Between two 0.3 mm aluminium skins, 23.6 mm wide on each leg, this part forms the middle of a Y-shaped plate that joins the arms of a 217 g flying robot. Measured from the Y's centre, its 24 mm wide legs point to -90°, 30° and 100°; 4.8 mm sleeves cross it at 0 and 32 mm on the first leg, 24, 39 and 54 mm on the second, and 28 and 61 mm on the third, and let the screws squeeze the whole joint by 0.3 mm at most. Each leg of the finished plate needs a bending stiffness of at least 10 N m² and passes up to 57 N of shear in a hard landing. The year's need is six.

Stiffness comes from holding the skins apart, so the core should be thick and light. I choose rigid structural foam, 6.4 mm thick. The skins' mid-planes are then 6.7 mm apart, and a leg reaches 71,000 x 23.6 x 0.3 x 6.7²/2 = 11.3 N m². Shear is only 57/(24 x 6.7) = 0.35 MPa.

A router cuts the outline and the seven 5.0 mm sleeve holes from sheet, with no tooling. The legs are 48, 62 and 68 mm long, with 7 mm radii at their tips, and the crotches are rounded so that a cutter can follow them.

A row of open cells, 0.8 mm deep and 4 mm high, runs along each straight edge. They stop 1.2 mm short of both faces, which leaves a continuous land behind each skin's edge.

CAD program (build123d, mm):

```python
"""Fork core."""

from math import radians, sin
from build123d import *

MOTOR_REACH = 150
BATTERY_ANGLE, ELECTRONICS_ANGLE = 30, 100  # 120 and 170 degrees from the motor arm
CORE = 6.4  # rigid PMI foam of 150 kg/m3, and of 200 in the motor arm
CELL_PITCH, CELL_D, CELL_DEPTH, CELL_HEIGHT = 4.8, 6, 0.8, 4  # the open cells that rib the core's edge, between two lands that back the skins
FORK = Location((0, MOTOR_REACH, 0))
MOTOR_LEG = FORK * Rot(Z=-90)
BATTERY_ARM = FORK * Rot(Z=BATTERY_ANGLE)
ELECTRONICS_ARM = FORK * Rot(Z=ELECTRONICS_ANGLE)
HALF = 12
FORK_LEGS = [(-90, 48), (BATTERY_ANGLE, 62), (ELECTRONICS_ANGLE, 68)]  # direction, length
FORK_TIP_R, FORK_CROTCH_R = 7, 4
MOTOR_LEG_SCREWS, BATTERY_LEG_SCREWS, ELECTRONICS_LEG_SCREWS = (0, 32), (24, 39, 54), (28, 61)
FORK_SCREWS = [*(MOTOR_LEG * Pos(x, 0) for x in MOTOR_LEG_SCREWS), *(BATTERY_ARM * Pos(x, 0) for x in BATTERY_LEG_SCREWS),
               *(ELECTRONICS_ARM * Pos(x, 0) for x in ELECTRONICS_LEG_SCREWS)]
SLEEVE_HOLE = 5


def within(frame, place):
    """Where a place lies in a frame, as (x, y)."""
    p = (frame.inverse() * place).position
    return round(p.X, 3), round(p.Y, 3)


def holes(frame, places, d):
    return [(*within(frame, place), d) for place in places]


def leg_tip(angle, length):
    return [(*within(Location(), Rot(Z=angle) * Pos(length, side * HALF)), FORK_TIP_R) for side in (-1, 1)]


def crotch(first, second):
    half = (second - first) % 360 / 2
    return (*within(Location(), Rot(Z=first + half) * Pos(HALF / sin(radians(half)), 0)), FORK_CROTCH_R if half < 80 else 60)


FORK_PLATE = [corner for k, leg in enumerate(FORK_LEGS) for corner in (*leg_tip(*leg), crotch(leg[0], FORK_LEGS[(k + 1) % 3][0]))], holes(FORK, FORK_SCREWS, SLEEVE_HOLE)


def layer(plate, thickness, setback=0):
    """A sandwich plate's outline and holes."""
    corners, drilled = plate
    with BuildPart() as part:
        with BuildSketch() as outline:
            Polygon(*[(x, y) for x, y, _ in corners], align=None)
            for x, y, r in corners:
                fillet(outline.vertices().sort_by_distance((x, y, 0))[0], r)
            if setback:
                offset(amount=-setback)
        extrude(amount=thickness)
        for x, y, d in drilled:
            with Locations((x, y, thickness)):
                Hole(d / 2)
    return part.part


def cell_rows(blank):
    """The open cells stand in a row along each straight edge: its first cell's middle, its way, with the plate on the right, and its count."""
    face, rows = blank.faces().sort_by(Axis.Z)[0], []
    for edge in face.outer_wire().edges().filter_by(GeomType.LINE):
        count, along = int(edge.length / CELL_PITCH), edge % 0
        out = Vector(0, 0, 1).cross(along)
        if face.is_inside(edge @ 0.5 + out * CELL_DEPTH):
            along, out = -along, -out
        if count:
            rows.append((edge @ 0.5 - along * (count - 1) / 2 * CELL_PITCH + out * (CELL_D / 2 - CELL_DEPTH), along, count))
    return rows


plate = FORK_PLATE

blank = layer(plate, CORE)
with BuildPart() as part:
    add(blank)
    with Locations([first + along * k * CELL_PITCH + Vector(0, 0, CORE / 2) for first, along, count in cell_rows(blank) for k in range(count)]):
        Cylinder(CELL_D / 2, CELL_HEIGHT, mode=Mode.SUBTRACT)

result = part.part
```
